Behind a hand hole in a robot's wrist are the plugs of a motor. The hole needs a lid that a fitter can take off.

- The opening is 150 × 70 mm, in a flat machined pad of 180 × 100 mm with 30 mm corners.
- The pad has eight M6 threads. From the opening's centre they are at (±55, ±42.5), (0, ±42.5) and (±82.5, 0) mm.
- A rubber gasket 1 mm thick lies between and must be squeezed to 0.8 mm all round. Expect about 1 MPa on it.
- Dust and water are kept out to IP67.
- Nothing may stand beyond the pad's outline, since cables pass close by.

The pad is flat, so the lid can be a flat plate, cut by laser with its holes and painted. It follows the pad's outline of 180 × 100 mm with 30 mm corners. The holes are 6.6 mm and run down the middle of the 15 mm land.

Thickness is set by the gasket, not by water pressure. Between screws 55 mm apart, a 15 mm strip under 15 N/mm bows by about 0.02 mm if it is 4 mm thick. At 2 mm it would bow by 0.17 mm and lose most of the 0.2 mm squeeze. So it is 4 mm of S235, with no ribs or folded rim.

The part in OpenSCAD (millimetres):

```openscad
// Neck cover.

$fn = 96;

m6_clear = 6.6;

neck_cover = [180, 100, 30];  // length, width, corner radius
neck_sheet = 4;
neck_cover_screws = [
    for (x = [-55, 0, 55], side = [1, -1]) [x, side * 42.5],
    [82.5, 0],
    [-82.5, 0]
];

module rectangle_rounded(size) {
    offset(r = size[2])
        square([size[0] - 2 * size[2], size[1] - 2 * size[2]], center = true);
}

module plate(size, screws, thickness) {
    linear_extrude(height = thickness)
        difference() {
            rectangle_rounded(size);
            for (point = screws)
                translate(point)
                    circle(d = m6_clear);
        }
}

plate(neck_cover, neck_cover_screws, neck_sheet);
```
